Needed: 4,000 covers a year for an upright steel cable duct, 852 mm long, in a server rack. The duct's rear face and centre plane are the datums.

- The duct's side walls end in fingers 17.6 mm wide with 10 mm gaps; one finger is centred at mid-length.
- Each finger has a V groove on its outer side. The groove's corner is 61.8 mm deep and 43.4 mm from the centre plane, with a 0.8 mm radius. One flank runs outward and rearward at 45° to the depth, meeting the wall's outer face 50 mm from the centre plane. The other runs outward and forward at 35° and ends 46.1 mm from the centre plane.
- With the cover on, the walls press outward; each can still yield about 2.8 mm inward at the fingertips.
- Both parts carry 0.07 mm of paint a face.
- The cover goes on and comes off from the front by hand, with at most 50 N and no tools. It must not slide down under its own weight.
- Room: 85 mm deep, 115 mm wide.

The grooves face outward on walls that spring outward, so the cover can grip them from outside with no separate latch. I fold it from 0.8 mm DC01 and powder coat it; it weighs about 0.7 kg.

Each side has a V lip that nests in the groove, both flanks parallel to the fingers with 0.14 mm left for the two coats. The nose reaches to 44.1 mm from the centre plane while the fingertips stand at 46.1 mm, so 2 mm a side holds the cover on, within what the walls yield. The lip's free end flares outward to 49.9 mm, which guides it over the fingertips and stops just inside the wall's outer face.

Friction alone may not carry 7 N for years. Two dimples in each lip, 0.8 mm high, therefore straddle the middle finger with 0.5 mm of play. They are punched in the flat blank. A 5.5 mm hole 40 mm from each end hangs the cover on the paint line. The pull-off force needs a test.

The model, in OpenSCAD:

```openscad
// Cover.

$fn = 96;
eps = 0.01;

LENGTH = 852;
WIDTH = 100;
DEPTH = 73;
BEND_R = 0.8;  // inside radius of every bend
COAT = 0.07;  // powder on each face, left out of the pieces
CHANNEL_T = 1;
CREASE = 55;  // from the back to where the groove begins
GROOVE_FLANK = 9.5;
GROOVE_ANGLE = 45;
LATCH_ANGLE = 35;  // the cover's latch flank lies flat on the finger tips
SLOTS = 30;
SLOT_W = 10;
SLOT_SPAN = 800;
SLOT_PITCH = SLOT_SPAN / (SLOTS - 1);
COVER_T = 0.8;
LIP = 7.8;
LATCH_FLANK = 7.5;
SHOULDER_ANGLE = 45;
COVER_HOLE = 5.5;
COVER_HOLE_IN = 40;
COVER_HOLE_X = LENGTH / 2 - COVER_HOLE_IN;
DIMPLE_D = 1;
DIMPLE_H = 0.8;
DIMPLE_IN = 3;
DIMPLE_PLAY = 0.5;
DIMPLE_X = (SLOT_PITCH - SLOT_W + DIMPLE_D) / 2 + DIMPLE_H + DIMPLE_PLAY;

function way(angle) = [cos(angle), sin(angle)];
function unit(v) = v / norm(v);
function turned(v, angle) =
    [v.x * cos(angle) - v.y * sin(angle), v.x * sin(angle) + v.y * cos(angle)];
function reversed(list) = [for (i = [len(list) - 1 : -1 : 0]) list[i]];

// Groove root of one channel wall, as [depth, half width]
function groove_root() =
    [CREASE, (WIDTH - CHANNEL_T) / 2] + way(-GROOVE_ANGLE) * GROOVE_FLANK;

// Shoulder, crest, nose and lip end of one side: the lip lies on the groove's
// flank, the latch flank on the finger tip.
function cover_line() =
    let (
        apart = (CHANNEL_T + COVER_T) / 2 + 2 * COAT,
        half_bend = (GROOVE_ANGLE + LATCH_ANGLE) / 2,
        nose = groove_root()
            + way(90 - GROOVE_ANGLE + half_bend) * (apart / cos(half_bend)),
        crest = nose + way(LATCH_ANGLE) * LATCH_FLANK,
        rise = DEPTH - COVER_T / 2 - crest.x,
        shoulder = crest + [rise, -rise * tan(SHOULDER_ANGLE)]
    )
    [shoulder, crest, nose, nose - way(-GROOVE_ANGLE) * LIP];

// One face of a bent sheet, at a signed distance from its middle line
function sheet_face(points, radius, distance) =
    let (
        last = len(points) - 1,
        ways = [for (i = [0 : last - 1]) unit(points[i + 1] - points[i])],
        normals = [for (w = ways) [-w.y, w.x]]
    )
    [
        points[0] + normals[0] * distance,
        // Centre, signed radius and arc of each bend
        for (i = [1 : last - 1])
            let (
                before = normals[i - 1],
                after = normals[i],
                middle = unit(before + after),
                angle = atan2(cross(before, after), before * after),
                turn = sign(angle) * radius,
                centre = points[i] + middle * (turn / (middle * before)),
                steps = ceil($fn * abs(angle) / 360)
            )
            for (k = [0 : steps])
                centre - turned(before, angle * k / steps) * (turn - distance),
        points[last] + normals[last - 1] * distance
    ];

// The section of a sheet that is bent alike on both sides.
module folded(side, thickness) {
    points = concat([for (p = reversed(side)) [p.x, -p.y]], side);
    radius = BEND_R + thickness / 2;

    // Out along one face of the sheet and back along the other
    polygon(concat(
        sheet_face(points, radius, thickness / 2),
        reversed(sheet_face(points, radius, -thickness / 2))
    ));
}

module holes() {
    for (x = [-COVER_HOLE_X, COVER_HOLE_X])
        translate([x, DEPTH + eps, 0])
            rotate([90, 0, 0])
                cylinder(d = COVER_HOLE, h = COVER_T + 2 * eps);
}

// Cones on both lips, pointing toward the fingers; each base runs on by eps
module dimples(face) {
    spot = cover_line()[3] + way(-GROOVE_ANGLE) * DIMPLE_IN;
    for (side = [0, 1], x = [-DIMPLE_X, DIMPLE_X])
        mirror([0, 0, side])
            translate([x, spot.x, spot.y])
                rotate([180 - GROOVE_ANGLE, 0, 0])
                    translate([0, 0, face - eps])
                        cylinder(
                            r1 = DIMPLE_D / 2 + DIMPLE_H + eps,
                            r2 = DIMPLE_D / 2,
                            h = DIMPLE_H + eps
                        );
}

module cover() {
    difference() {
        union() {
            rotate([90, 0, 90])
                linear_extrude(height = LENGTH, center = true)
                    folded(cover_line(), COVER_T);

            // Dimples: a bump toward the fingers, and its pit behind
            dimples(COVER_T / 2);
        }
        dimples(-COVER_T / 2);
        holes();
    }
}

cover();
```
